The cradle holds an action camera and its controller board on a gimbal's pitch axis. Let x be that axis, with zero at the roll axis, y toward the lens and z upright. The 59 x 41 x 21 mm camera has one end at x = 8.4, runs toward -x, and has its back at y = -7.7. A plate over the lens clamps it with two M2 screws at x = -5, z = ±25.1.

A 3 mm shaft comes from +x and ends at x = 12, with a flat for an M2.5 set screw at x = 16.5. The motor's bracket starts at x = 22.7. Through it a 4.5 mm spacer on the shaft reaches from the bearing to x = 22.4, and the hub must press against it to take out the bearings' end play. Behind the camera goes a board of 30.8 x 44.6 x 1 mm with M1.6 screws at 26 x 40 mm, parts 2.5 mm tall facing the camera, a micro USB socket at its upper edge, 2.3 mm from its middle toward +x, and leads leaving toward -x between z = -15.9 and 0.3. Nothing behind the axis may swing beyond 27.5 mm radius. A landing puts 26 N at x = -16. Yearly quantity is 1,200.

At 1,200 a year I mill this from a 6061-T6 block: board side first, then the camera's seat and the hub. The body is 34 mm wide and holds one end of the camera, leaving the other free. It is 47 mm high and reaches 13.6 mm behind the axis, so its chamfered back corners swing at 27.0 mm.

The seat is 41.4 mm high and ends at x = 8.5. Its floor lies at y = -9.05, which leaves 1.35 mm for a squeezed foam pad to take up camera thickness. Behind a 0.9 mm floor the board pocket is 2.65 mm deep, with four posts for blind M1.6 threads. An M1.6 x 3 screw reaches only 2 mm past the board, so the threads are 2.25 mm deep and drilled to 2.8 mm. The drill points of the two at x = -18 then stop 0.37 mm short of the seat; drilled to 3.1 mm, they would leave only 0.07 mm and might break through.

A 10 x 2.6 mm slot admits the metal shell of the USB plug. The leads leave by a side window that is open to the back, so that the board can lift out with its wires attached. The opening runs up to z = 1, because the uppermost leads lie up to z = 0.3 and would catch under the rim of one that ended at z = -3. The hub tapers to a small boss that ends 0.3 mm short of the bracket, against the spacer. Tapered lugs above and below carry the M2 threads.

The part in CadQuery (millimetres):

```python
"""Cradle. x is the pitch axis, and x = 0 lies on the roll axis."""

import math
import cadquery as cq

PITCH_FACE = 25  # pitch motor's mounting face beside the roll axis
EDGE = 0.3  # edge breaks and lead-ins
SLIDE = 0.02  # reamed hubs over the shafts, which keep the bearings' size
PITCHES = {1.6: 0.35, 2: 0.4, 2.5: 0.45}
SMALL_SCREW = 2
BOARD_SCREW = 1.6
SET_SCREW = 2.5
SHAFT_D = 3
PITCH_SHAFT = dict(out=13, flat=8.5, turn=-94)
WEB_T = 2.3
CAMERA_T = 21
CAMERA_END, CAMERA_BACK = 8.4, -7.7
CAMERA_FRONT = CAMERA_BACK + CAMERA_T
CRADLE_X, CRADLE_W, CRADLE_H, CRADLE_R = -5, 34, 47, 2.5
CRADLE_BACK, CRADLE_FRONT = -13.6, CAMERA_FRONT  # the lens ring seats on the lugs and the camera alike
SEAT_H, SEAT_R, SEAT_PLAY, SEAT_FLOOR = 41.4, 2.85, 0.1, 0.9
PAD_T = 2
PAD_SQUEEZE = 0.65
LUG_TOP, LUG_BACK, LUG_WIDTHS, LUG_R, LUG_SCREW_Z = 27.2, 7.7, (10.4, 5.8), 2.5, 25.1
HUB_T, HUB_ROOT, HUB_TIP, HUB_END, HUB_GAP, CRADLE_BLEND = 6.4, 13.6, 7.8, 20, 0.3, 3.3
HUB_SCREW_X = PITCH_FACE - PITCH_SHAFT["flat"]
BAY_BACK, BAY_TOP, BAY_R, BAY_HUB_R, LIP_R = -2, 16.8, 4, 2.1, 2.5
BOARD_W, BOARD_H, BOARD_T, BOARD_R, BOARD_PLAY = 30.8, 44.6, 1, 1, 0.2
BOARD_SCREWS = (26, 40)
LEDGE, POST, POCKET_R, BOARD_THREAD, BOARD_DRILL = 0.4, 4.2, 1.7, 2.25, 2.8  # the drill points stay 0.37 short of the camera's seat
USB_X = 2.3
USB_SLOT = (10, 2.6)
PLUG_Z = 0.95
SOCKET_Z = -7.8
HARNESS_WINDOW = 18.4
HARNESS_GAP = (-16, 1)  # past all the leads, which lie between -15.9 and 0.3
CRADLE_SIDE = CRADLE_X + CRADLE_W / 2
SEAT_Y = CAMERA_BACK - PAD_T + PAD_SQUEEZE
SEAT_END = CAMERA_END + SEAT_PLAY
BOARD_Y = CRADLE_BACK + BOARD_T
POCKET_Y = SEAT_Y - SEAT_FLOOR
BOSS_END = PITCH_FACE - WEB_T - HUB_GAP
DRILL_POINT = 0.5 / math.tan(math.radians(59))  # height of a 118 degree point, in diameters


def rounded_block(x, z, w, h, r, back, front):
    """A block centred on x and z, from back to front in y, with rounded corners."""
    return (
        cq.Workplane("XY", origin=(x, back, z))
        .box(w, front - back, h, centered=(True, False, True))
        .edges("|Y")
        .fillet(r)
    )


def blind_thread(d, thread, drill):
    """The room of a blind tapped hole, from y = 0 toward +y."""
    core = d - PITCHES[d]
    return (
        cq.Workplane("XY")
        .polyline([(0, 0), (d / 2, 0), (d / 2, thread), (core / 2, thread), (core / 2, drill), (0, drill + core * DRILL_POINT)])
        .close()
        .revolve(360, (0, 0), (0, 1))
    )


def lug():
    """The upper lug, with its blends into the cradle's top."""
    root, top = [w / 2 for w in LUG_WIDTHS]
    half = [(2 * root, CRADLE_H / 2 - CRADLE_R), (2 * root, CRADLE_H / 2), (root, CRADLE_H / 2), (top, LUG_TOP)]
    return (
        cq.Workplane("XZ", origin=(CRADLE_X, CRADLE_FRONT, 0))
        .polyline(half + [(-x, z) for x, z in half[::-1]])
        .close()
        .extrude(CRADLE_FRONT - LUG_BACK)
        .edges("|Y")
        .edges(">>X[1] or <<X[1]")
        .fillet(CRADLE_BLEND)
        .edges("|Y and >Z")
        .fillet(LUG_R)
    )


def hub():
    """The pitch shaft's hub, with its blends into the cradle's side."""
    half = [(CRADLE_X, HUB_ROOT), (CRADLE_SIDE, HUB_ROOT), (CRADLE_SIDE, HUB_ROOT / 2), (HUB_END, HUB_TIP / 2)]
    return (
        cq.Workplane("XZ")
        .polyline(half + [(x, -z) for x, z in half[::-1]])
        .close()
        .extrude(HUB_T / 2, both=True)
        .edges("|Y")
        .edges(">>Z[1] or <<Z[1]")
        .fillet(CRADLE_BLEND)
    )


def side_bays():
    """What is cut from the hub's wall to free the camera's end."""
    half = [(HUB_T / 2, HUB_ROOT / 2), (BAY_BACK, HUB_ROOT / 2), (BAY_BACK, BAY_TOP), (CRADLE_FRONT, BAY_TOP), (CRADLE_FRONT, LUG_TOP), (CRADLE_FRONT + 2 * BAY_R, LUG_TOP)]
    bays = (
        cq.Workplane("YZ", origin=(SEAT_END, 0, 0))
        .polyline(half[::-1] + [(y, -z) for y, z in half])
        .close()
        .extrude(HUB_END - SEAT_END)
    )
    middle = (SEAT_END + HUB_END) / 2
    for (y, z), r in zip(half[1:4], (BAY_HUB_R, BAY_R, LIP_R)):
        for side in (1, -1):
            bays = bays.edges(cq.selectors.NearestToPointSelector((middle, y, side * z))).fillet(r)
    return bays


def board_pocket():
    """The room for the board's parts, between four screw posts."""
    depth = POCKET_Y - CRADLE_BACK
    return (
        cq.Workplane("XZ", origin=(CRADLE_X, POCKET_Y, 0))
        .rect(BOARD_W - 2 * LEDGE, BOARD_H - 2 * LEDGE)
        .extrude(depth)
        .rarray(BOARD_W, BOARD_H, 2, 2)
        .rect(2 * POST, 2 * POST)
        .extrude(depth, combine="cut")
        .edges("|Y")
        .fillet(POCKET_R)
    )


BOARD_HOLES = [(x * BOARD_SCREWS[0] / 2, z * BOARD_SCREWS[1] / 2) for x in (-1, 1) for z in (-1, 1)]

# For the shell of a micro B plug
usb_slot = (
    cq.Workplane("XY", origin=(CRADLE_X + USB_X, BOARD_Y + USB_SLOT[1] / 2, CRADLE_H / 2))
    .slot2D(*USB_SLOT)
    .extrude(-POST)
)

# For the leads
harness_window = (
    cq.Workplane("YZ", origin=(CRADLE_X - CRADLE_W / 2, (BOARD_Y + POCKET_Y) / 2, SOCKET_Z))
    .slot2D(HARNESS_WINDOW, POCKET_Y - BOARD_Y, 90)
    .extrude(POST)
)

# It opens the window to the back
harness_gap = rounded_block(
    CRADLE_X - CRADLE_W / 2 + 1, sum(HARNESS_GAP) / 2,
    6, HARNESS_GAP[1] - HARNESS_GAP[0], POCKET_R,
    CRADLE_BACK, CRADLE_BACK + BOARD_T + PLUG_Z,
)

# Open toward the camera's free end
seat_w = CRADLE_W + SEAT_R
camera_seat = rounded_block(SEAT_END - seat_w / 2, 0, seat_w, SEAT_H, SEAT_R, SEAT_Y, CRADLE_FRONT)

board_recess = rounded_block(
    CRADLE_X, 0, BOARD_W + 2 * BOARD_PLAY, BOARD_H + 2 * BOARD_PLAY, BOARD_R, CRADLE_BACK, BOARD_Y
)

boss = cq.Workplane("YZ", origin=(HUB_END, 0, 0)).circle(HUB_T / 2 - EDGE).extrude(BOSS_END - HUB_END)

lug_holes = (
    cq.Workplane("XZ", origin=(CRADLE_X, CRADLE_FRONT, 0))
    .pushPoints([(0, LUG_SCREW_Z), (0, -LUG_SCREW_Z)])
    .circle(SMALL_SCREW / 2)
    .extrude(CRADLE_FRONT - LUG_BACK)
)

set_screw_hole = cq.Workplane("XY", origin=(HUB_SCREW_X, 0, 0)).circle(SET_SCREW / 2).extrude(-HUB_ROOT)

cradle = (
    rounded_block(CRADLE_X, 0, CRADLE_W, CRADLE_H, CRADLE_R, CRADLE_BACK, CRADLE_FRONT)
    .faces("<Y")
    .edges()
    .chamfer(EDGE)
    .union(lug())
    .union(lug().mirror("XY"))
    .union(hub())
    .union(boss)
    .cut(camera_seat)
    .cut(side_bays())
    .cut(board_recess)
    .cut(board_pocket())
    .cut(harness_window)
    .cut(harness_gap)
    .cut(usb_slot)
)
for x, z in BOARD_HOLES:
    cradle = cradle.cut(blind_thread(BOARD_SCREW, BOARD_THREAD, BOARD_DRILL).translate((CRADLE_X + x, BOARD_Y, z)))

cradle = (
    cradle.cut(lug_holes)
    .copyWorkplane(cq.Workplane("YZ", origin=(BOSS_END, 0, 0)))
    .cskHole(SHAFT_D + SLIDE, SHAFT_D + 2 * EDGE, 90, depth=BOSS_END - SEAT_END)
    .cut(set_screw_hole)
)

result = cradle
```
